This is the left half of the outer skin of a camera aircraft that lands on its belly. It meets its right-hand twin on the centre plane.

Datum: nose; x aft, z up from the thrust line (mm).

- Must enclose: a battery 88 wide, x 35-178, z -45 to 31, tapering forward; a camera turret 76 across at x 376, down to z -81.
- Ends on a round motor plate, about 46 across at x 1093, with two M2.5 screws at z ±16.4.
- Removable covers, lower edges: battery (72, 48)-(258, 52); rear deck (495, 44)-(640, 34); tail x 897-927 above z 36. Camera door: upper edge (313, -70)-(410, -70), its ends sloping out to x 296 and 426 on the belly at z -86, so that the turret passes.
- Wing: 20 tube at (338, 48), 8 tube at (412, 50), leads at (390, 50).
- Tail: 6 tube at x 962 and leads at x 986, rising 43 degrees from z 5.
- Parachute line on the back at x 377.
- 2.9 screws through the belly: launch hook at x 94 and 126, 6.5 from the centre plane; skid at x 453, 5 from it.
- 2.2 screws on the back's centre line: tabs that hold the covers at x 65, 453 and 888; frame under the battery cover at x 285.
- Motor air must escape near x 1080.
- Light, and tough on stubble.
- 300 a year.

Landing on stubble asks for a skin that dents and springs back. I form it from polycarbonate sheet to a 1 mm wall. One tool serves 300 a year, and there is no lay-up by hand.

The two halves part on the centre plane, and the section has 2 degrees of draft so that each leaves its tool. The edge stops 0.09 mm short of that plane, which leaves a glue line between the halves.

The body is 68 mm wide from the centre plane where battery and turret need it, and 161 mm deep at x 240. Behind the rear deck it narrows to a slim boom, then tapers onto the motor plate.

All openings are routed after forming, with 6 mm corner radii so that cracks do not start there. Holes for the wing and tail tubes are 1 to 4 mm larger than the tubes: the structure inside locates those, not the skin. Three 10 mm holes beside the motor let the cooling air out.

The part in build123d (millimetres):

```python
"""Left shell."""

import functools
import math
from build123d import *

CUT, KEEP = Mode.SUBTRACT, Mode.INTERSECT
LEFT, RIGHT = SIDES = -1, 1
X, Y, Z = Vector(1, 0, 0), Vector(0, 1, 0), Vector(0, 0, 1)
RIM = 0.09
HULL = [
    (0, 0, 6, 6, 6, 2, 2),
    (6, 18, -15, 24, 5, 2, 2),
    (24, 35, -40, 37, 3, 2.1, 2.1),
    (55, 50, -67, 49, 2, 2.2, 2.2),
    (105, 62, -84, 62, 3, 2.4, 2.6),
    (160, 67, -86, 70, 6, 2.5, 2.9),
    (240, 68, -86, 75, 10, 2.7, 3),
    (340, 68, -86, 72, 10, 3, 3),
    (420, 66, -86, 68, 8, 3, 3),
    (475, 63, -84, 65, 6, 2.9, 2.8),
    (526, 57, -72, 60, 4, 2.7, 2.6),
    (590, 49, -51, 54, 3, 2.4, 2.3),
    (680, 43, -41, 48, 3, 2.2, 2.1),
    (800, 40, -38, 43, 2, 2.1, 2),
    (920, 38, -36, 40, 2, 2, 2),
    (1020, 33, -32, 35, 1, 2, 2),
    (1065, 29, -29, 29, 0, 2, 2),
    (1100, 23, -23, 23, 0, 2, 2),
]
HULL_END, HULL_WALL = HULL[-1][0], 1.0
DRAFT = math.tan(math.radians(2))  # the shells part on the centre plane
BATTERY_OPENING = [(66, 76), (72, 48), (258, 52), (298, 88), (150, 95)]
DECK_OPENING = [(441, 80), (495, 44), (640, 34), (650, 66), (560, 85)]
TAIL_OPENING = [(897, 56), (897, 36), (927, 36), (927, 56)]
BELLY_OPENING = [(282, -100), (313, -70), (410, -70), (440, -100)]
MOTOR_OPENING = [(985, -50), (985, 10), (1068, 10), (1068, -50)]  # in the right shell only
OPENING_R = 6
SCOOPS = {"cabin": (146, 16), "motor": (1003, -18)}
OUTLETS, OUTLET_D = [(1080, z) for z in (-17, 0, 17)], 10
HATCH_TABS = {"nose": 69, "deck": 457, "tail": 892}  # x of the black tabs that hold each cover's front edge
TAB_SCREW = -4
COAMING_SCREW = 285.2
SKID_X = 453
SKID_PITCH = 10
HOOK_SCREWS = [(x, y) for x in (94, 126) for y in (-6.5, 6.5)]
ARMING = (246, 64, -30)  # mouth of the arming socket, on the right flank
WING_ROOT = 72
WING_Z = 47
WING_DROOP = 0.5
JOINER = (338, 1.5)
SLEEVE_D = 20
REAR_ROD = (412, 3.8)
WING_PLUG = (390, 4)
TAIL_PLUG = (986, 0)
TAIL_ANGLE = 43
TAIL_Z = 5
TAIL_ROD_X = 962
TAIL_ROD_D = 6
FIREWALL_X = 1093
FIREWALL_T = 6
FIREWALL_SCREWS = [(side, z) for side in SIDES for z in (-16.4, 16.4)]
RISER_X = 370
RISER_D = 3
RISER_HOLE = 22
SPOOL_D = 12
ANCHOR, FAIRLEAD = SPOOLS = (RISER_X - 1, 46), (RISER_X + (SPOOL_D + RISER_D) / 2, 62)


def block(x, y, z, mode=Mode.ADD, at=Location()):
    """A box between two values on each axis."""
    x, y, z = sorted(x), sorted(y), sorted(z)
    add(at * Solid.make_box(x[1] - x[0], y[1] - y[0], z[1] - z[0], Plane((x[0], y[0], z[0]))), mode=mode)


def rod(d, start, end, mode=Mode.ADD, at=Location()):
    """A cylinder from one point to another."""
    way = Vector(end) - Vector(start)
    add(at * Solid.make_cylinder(d / 2, way.length, Plane(start, z_dir=way)), mode=mode)


def bore(d, start, end, at=Location()):
    rod(d, start, end, CUT, at)


def rounded(points, radius=0, grow=0):
    """A face in the XY plane with rounded corners, grown or shrunk all round."""
    face = Face(Wire.make_polygon(points))
    face = face if face.normal_at().Z > 0 else Face(Wire.make_polygon(points[::-1]))
    face = face.fillet_2d(radius, face.vertices()) if radius else face
    return Face(face.outer_wire().offset_2d(grow)) if grow else face


def oblong(middle, size):
    return [(middle[0] + i * size[0] / 2, middle[1] + j * size[1] / 2) for i, j in ((-1, -1), (1, -1), (1, 1), (-1, 1))]


def side_prism(points, radius=0, grow=0, half=120):
    """An outline of the side view, drawn right across."""
    return Solid.extrude(Plane.XZ.offset(half) * rounded(points, radius, grow), (0, 2 * half, 0))


def seat(point, way):
    """The place of a fastener or a round piece whose own z points that way."""
    return Plane(point, z_dir=way).location


def spot(frame, *point):
    return (frame * Pos(*point)).position


def heading(frame, way):
    return spot(frame, way) - frame.position


def handed(frame, side):
    """A frame of the right side, or its twin on the left."""
    flip = lambda v: Vector(v.X, side * v.Y, v.Z)
    return Plane(flip(frame.position), flip(heading(frame, X)), flip(heading(frame, Z))).location


def hull_row(x):
    """The fuselage row at x, on curves that pass through HULL without overshoot and round off at the nose."""
    knots, u = [math.sqrt(r[0]) for r in HULL], math.sqrt(min(max(x, 0), HULL_END))
    k = min(sum(u >= v for v in knots), len(knots) - 1) - 1
    h = knots[k + 1] - knots[k]
    t = (u - knots[k]) / h

    def slope(j, i):
        p, q = ((HULL[m + 1][i] - HULL[m][i]) / (knots[m + 1] - knots[m]) for m in (max(j - 1, 0), min(j, len(HULL) - 2)))
        return 2 * p * q / (p + q) if p * q > 0 else 0

    return [(1 + 2 * t) * (1 - t) ** 2 * HULL[k][i] + t * (1 - t) ** 2 * h * slope(k, i)
            + t * t * (3 - 2 * t) * HULL[k + 1][i] + t * t * (t - 1) * h * slope(k + 1, i) for i in range(1, 7)]


@functools.cache
def hull_at(x, inset=0):
    """The same row, a wall's thickness inside the skin (outside it, if negative)."""
    near = [(hull_row(x + inset * math.sin(a)), inset * math.cos(a)) for a in (math.radians(d) for d in range(-90, 91, 5))]
    least, most = (min, max) if inset >= 0 else (max, min)
    return (least(r[0] - d for r, d in near), most(r[1] + d for r, d in near), least(r[2] - d for r, d in near), *hull_row(x)[3:])


def hull_z(x, y, way=1, inset=0):
    """Height of the back (way 1) or of the belly (way -1) at a point of the plan."""
    half, bottom, top, mid, above, below = hull_at(x, inset)
    high, n = (top - mid, above) if way > 0 else (mid - bottom, below)
    return mid + way * (high - DRAFT * abs(y)) * max(1 - (abs(y) / half) ** n, 0) ** (1 / n)


def hull_y(x, z, inset=0):
    """Half width of the fuselage at a point of the side view."""
    low, high, way = 0, hull_at(x, inset)[0], 1 if z > hull_at(x, inset)[3] else -1
    for _ in range(24):
        y = (low + high) / 2
        low, high = (y, high) if way * (hull_z(x, y, way, inset) - z) > 0 else (low, y)
    return low


def hull_curve(x, inset, side):
    """One side of the section at x, from crown to belly."""
    half, bottom, top, mid, above, below = hull_at(x, inset)
    points = []
    for k in range(17):
        s, c = math.sin(k * math.pi / 16) * (0 < k < 16), math.cos(k * math.pi / 16)
        high, n = (top - mid, above) if c > 0 else (mid - bottom, below)
        r = (s ** n + abs(c) ** n) ** (-1 / n)
        points.append(Vector(x, side * half * r * s, mid + (high - DRAFT * half * r * s) * r * c))
    leads = [Vector(0, way * side, -DRAFT) * half * math.pi / 16 for way in (1, -1)]
    return Edge.make_spline(points, leads, parameters=list(range(17)), scale=False)


def hull_stations(inset):
    return [inset + d for d in (0.1, 1, 3, 7, 13, 22, 34, 50, 70)] + list(range(95, 700, 30)) + list(range(735, 1020, 40)) + [1045, 1075, HULL_END]


@functools.cache
def hull(inset=0):
    """The fuselage as one solid, or the room inside a wall of that thickness."""
    return Solid.make_loft([Wire([hull_curve(x, inset, side) for side in SIDES]) for x in hull_stations(inset)])


@functools.cache
def hull_layer(outer, inner):
    """What lies between two depths under the skin."""
    with BuildPart() as layer:
        add(hull(outer))
        add(hull(inner), mode=CUT)
    return layer.part


def on_back(x, y=0, rake=None):
    """A seat on the fuselage's back, square to it unless a rake is given."""
    rake = math.degrees(math.atan((hull_z(x - 2, y) - hull_z(x + 2, y)) / 4)) if rake is None else rake
    return Pos(x, y, hull_z(x, y)) * Rot(0, rake, 0)


def on_side(x, z):
    """A seat on the fuselage's right side, square to it."""
    return seat((x, hull_y(x, z), z), (hull_y(x - 1, z) - hull_y(x + 1, z), 2, hull_y(x, z - 1) - hull_y(x, z + 1)))


def on_belly(x, y):
    return seat((x, y, hull_z(x, y, -1)), -Z)


def firewall_screw(side, z):
    return handed(on_side(FIREWALL_X + FIREWALL_T / 2 + 0.4, z), side) * Pos(0, 0, 0.12)


def tab_screw(which):
    return on_back(HATCH_TABS[which]) * Pos(TAB_SCREW, 0, 0)


WING_SEAT = Pos(0, 0, WING_Z) * Rot(-WING_DROOP, 0, 0)
TAIL_SEAT = Pos(0, 0, TAIL_Z) * Rot(TAIL_ANGLE, 0, 0)
LEVEL = Pos(0, WING_ROOT, 0) * Rot(WING_DROOP, 0, 0) * Pos(0, -WING_ROOT, 0)  # the joiner's frame, seen from the wing
CENTRE = Pos(0, 0, (WING_SEAT * LEVEL).position.Z)  # the same frame, seen from the fuselage
OPENINGS = BATTERY_OPENING, DECK_OPENING, TAIL_OPENING, BELLY_OPENING
SHELL_HOLES = [(x, z + CENTRE.position.Z, d) for (x, z), d in ((JOINER, SLEEVE_D + 1), (WING_PLUG, 16), (REAR_ROD, 12))]
TAIL_HOLES = [(TAIL_ROD_X, TAIL_ROD_D + 1), (TAIL_PLUG[0], 10)]


def shell_openings(side):
    x, z = SCOOPS["cabin"]
    return [*OPENINGS, MOTOR_OPENING, oblong((x + 16, z), (24, 18)), oblong(ARMING[::2], (24, 14))] if side == RIGHT else OPENINGS


def shell_drillings():
    """Seat and diameter of each small hole, as they lie on a right-hand shell."""
    return [*[(on_belly(x, y), 3.2) for x, y in [(SKID_X, SKID_PITCH / 2), *HOOK_SCREWS] if y > 0], *[(tab_screw(which), 3) for which in HATCH_TABS],
            (on_back(COAMING_SCREW), 2.4), (on_back(FAIRLEAD[0], rake=0), RISER_HOLE), *[(on_side(x, z), OUTLET_D) for x, z in OUTLETS],
            *[(firewall_screw(side, z), 2.7) for side, z in FIREWALL_SCREWS if side == RIGHT]]


def fuselage_shell(side):
    with BuildPart() as shell:
        add(hull_layer(0, HULL_WALL))
        block((-1, HULL_END - 1), (RIM, 100), (-100, 100), KEEP)
        add([side_prism(opening, OPENING_R) for opening in shell_openings(side)], mode=CUT)
        add([Solid.make_cylinder(d / 2, 100, Plane((x, 0, z), z_dir=Y)) for x, z, d in SHELL_HOLES], mode=CUT)
        for x, d in TAIL_HOLES:
            bore(d, (x, 20, 0), (x, 50, 0), TAIL_SEAT)
        add([place * Pos(0, 0, -3) * Solid.make_cylinder(d / 2, 5) for place, d in shell_drillings()], mode=CUT)
    return shell.part


part = fuselage_shell(LEFT)

with BuildPart() as other:
    add(part.mirror(Plane.XZ))

result = other.part
```
